At the rear of a spraying drone, each landing skid turns upward and ends in the open. This leg carries on from there to the tail frame.

- Datum: the centre of the skid's upper end. All heights run along a plane that leans 3° forward at its top.
- The skid is a 28 mm tube. Its end is bored 25.25 mm, 17 mm deep, and is bonded to the leg. A 4 mm pin crosses it 8 mm below the datum, athwart the aircraft.
- The frame offers a flat face parallel to that plane and 5 mm ahead of it. Two M5 threads in it lie 178 mm inboard of the datum, at heights of 167 and 185 mm.
- A hard landing pushes up at the skid with 324 N. Nothing may stay bent.
- Stones, mud and crop chemicals.
- 3,000 for each side a year; one part number is preferred.

One part number means a leg with two like faces. It is drawn symmetrical about its middle plane, so either face can lie on the frame.

The leg changes from a round end to a flat pad, with bending all along it. Forged 6061, aged to T6, gives that shape in solid metal without welds.

The blade starts at 28 × 28 mm to meet the skid and slims on its way up. Its most stressed section, about 16 × 15 mm, lies 121 mm inboard: 324 × 121 / 377 mm³ = 104 MPa, against a yield of about 240 MPa. It ends in a pad 10 mm thick with two 5.5 mm holes. Its screws take 324 × 178 / 18 = 3.2 kN each and need a test.

A forged spigot would be too rough for its bore, so it is milled to 25.1 mm, 16 mm long, and cross-drilled for the pin. Then the leg is tumbled, and painted with the spigot and its pin hole masked: paint could fill the gap of 0.075 mm all round, and the bond needs bare metal.

The model, in build123d:

```python
"""Rear leg. The origin lies on the aircraft's middle, level with the skid's upper end, whose centre is at x = 252; x runs outboard, y up the leaning plane."""

import functools
import math
from bisect import bisect
from itertools import accumulate
from build123d import *

CLEAR = {2.5: 2.9, 3: 3.4, 4: 4.5, 5: 5.5}  # clearance holes
SKID_X = 252
SKID_D = 28
REAR_LEG = [(252, 0, 28, 28), (248, 14, 25, 27), (227, 33, 18, 25), (196, 56, 13, 23), (162, 82, 13, 20),
            (131, 113, 16, 15), (106, 144, 25, 9.5), (82, 172, 26, 7)]
LEG_PAD, LEG_PAD_T = [(56, 158, 5), (90, 152, 12), (112, 152, 5), (96, 195, 10), (56, 195, 5)], 10
LEG_BOLTS, LEG_SPIGOT = [(74, 167), (74, 185)], 16
SPIGOT_D = 25.1
UP = (0, 0, 1)
AHEAD = (0, 1, 0)
RIGHT = (1, 0, 0)


def tan(degrees):
    return math.tan(math.radians(degrees))


def outline(corners, inset=0):
    """A face through anticlockwise corners (x, y) or (x, y, radius), drawn in by inset."""
    points, spans = [Vector(c[0], c[1]) for c in corners], []
    for k, corner in enumerate(corners):
        before, after = (points[k] - points[k - 1]).normalized(), (points[(k + 1) % len(points)] - points[k]).normalized()
        turn = math.atan2(before.cross(after).Z, before.dot(after))
        inward = Vector(-before.Y - after.Y, before.X + after.X).normalized()
        point = points[k] + inward * (inset / math.cos(turn / 2))
        if len(corner) < 3:
            spans.append([point])
            continue
        radius = max(corner[2] - math.copysign(1, turn) * inset, 0.2)
        reach, rise = radius * math.tan(abs(turn) / 2), math.copysign(radius, turn) * (1 / math.cos(turn / 2) - 1)
        spans.append([point - before * reach, point + inward * rise, point + after * reach])
    edges = []
    for span, following in zip(spans, spans[1:] + spans[:1]):
        edges += [Edge.make_three_point_arc(*span)] if len(span) > 1 else []
        edges.append(Edge.make_line(span[-1], following[0]))
    return Face(Wire(edges))


def stacked(*levels, on=Plane.XY):
    """A solid with straight flanks through levels (height, corners, inset)."""
    return on * Solid.make_loft([Pos(0, 0, z) * outline(corners, inset).outer_wire() for z, corners, inset in levels], ruled=True)


def turned(profile, on=Plane.XY):
    """A solid of revolution through (radius, height) or (radius, height, fillet)."""
    return on * Solid.revolve(Plane.XZ * outline(profile), 360, Axis.Z)


def at(point, way=UP):
    """The place of a screw or nut whose own z points that way."""
    return Plane(origin=point, z_dir=way).location


def section(x, y0, y1, z0, z1, n, mid, slope, side):
    """The outline across X at x: y0 to y1 wide at height mid, z0 to z1 high. n: 2 an ellipse, 3 full, 6 nearly square; (above, below) if they differ. Both halves lean in from mid by slope, the draft."""
    y, half, edges = (y0 + y1) / 2, (y1 - y0) / 2, []
    for high, power in zip((z1 - mid, z0 - mid), n if isinstance(n, tuple) else (n, n)):
        if abs(high) < 1e-6:
            edges.append(Edge.make_line((x, y1, mid), (x, y0, mid)))
            continue
        lean = min(slope * abs(high), 0.6 * half)
        turns = [k * math.pi / 400 for k in range(401)]
        rise = [abs(math.sin(t)) ** (2 / power) if 0 < k < 400 else 0 for k, t in enumerate(turns)]
        fine = [Vector(x, y + (half - lean * r) * math.copysign(abs(math.cos(t)) ** (2 / power), math.cos(t)), mid + high * r) for t, r in zip(turns, rise)]
        run = [0, *accumulate((b - a).length for a, b in zip(fine, fine[1:]))]
        spots = [(bisect(run, s := run[-1] * k / 12) - 1, s) for k in range(1, 12)]
        points = [fine[0], *(fine[i] + (fine[i + 1] - fine[i]) * ((s - run[i]) / (run[i + 1] - run[i])) for i, s in spots), fine[-1]]
        ways = [Vector(0, -lean, way * high).normalized() * (run[-1] / 12) for way in (1, -1)]
        edges.append(Edge.make_spline(points, ways, parameters=list(range(13)), scale=False))
    return Wire([edges[side < 0], Edge.make_line((x, y0, mid), (x, y1, mid))] if side else edges)


@functools.cache
def rear_leg_forging(stock=1.1):
    """A blade that sweeps from the skid up to the tail frame; alike on both faces, so that it serves either side. Stock stands on its spigot."""
    spine = [Vector(x, y) for x, y, _, _ in REAR_LEG]
    ways = [Vector(AHEAD), *(b - a for a, b in zip(spine, spine[2:])), spine[-1] - spine[-2]]
    sections = [Plane(point, x_dir=way, z_dir=UP) * section(0, -width / 2, width / 2, -depth / 2, depth / 2, 2.2, 0, tan(5), 0)
                for point, way, (_, _, width, depth) in zip(spine, ways, REAR_LEG)]
    spigot = SPIGOT_D / 2 + stock
    with BuildPart() as leg:
        add(Solid.make_loft(sections))
        with BuildSketch(Plane.YZ.offset(SKID_X)):
            Polygon((0, 0), (1, SKID_D), (-1, SKID_D), (-1, -SKID_D), (1, -SKID_D), align=None)  # draft on the shoulder
        extrude(amount=SKID_D, both=True, mode=Mode.SUBTRACT)
        add(stacked((-LEG_PAD_T / 2, LEG_PAD, 0.8), (0, LEG_PAD, 0), (LEG_PAD_T / 2, LEG_PAD, 0.8)))
        with Locations((SKID_X, 0)):
            add(turned([(0, -3), (spigot - 3, -3), (spigot, -0.6), (spigot, LEG_SPIGOT - 3 - stock), (SPIGOT_D / 2 - 1.5, LEG_SPIGOT - 1.5), (0, LEG_SPIGOT)], Plane.XZ))
    return leg.part


with BuildPart() as leg:
    add(rear_leg_forging())
    add(turned([(SPIGOT_D / 2, 0), (SKID_D, 0), (SKID_D, LEG_SPIGOT), (SPIGOT_D / 2, LEG_SPIGOT)], Plane.XZ.shift_origin((SKID_X, 0, 0))), mode=Mode.SUBTRACT)
    with Locations(*LEG_BOLTS):
        Hole(CLEAR[5] / 2)
    with Locations(at((SKID_X, -LEG_SPIGOT / 2, 0), RIGHT)):
        Hole(2, SKID_D)

result = leg.part
```
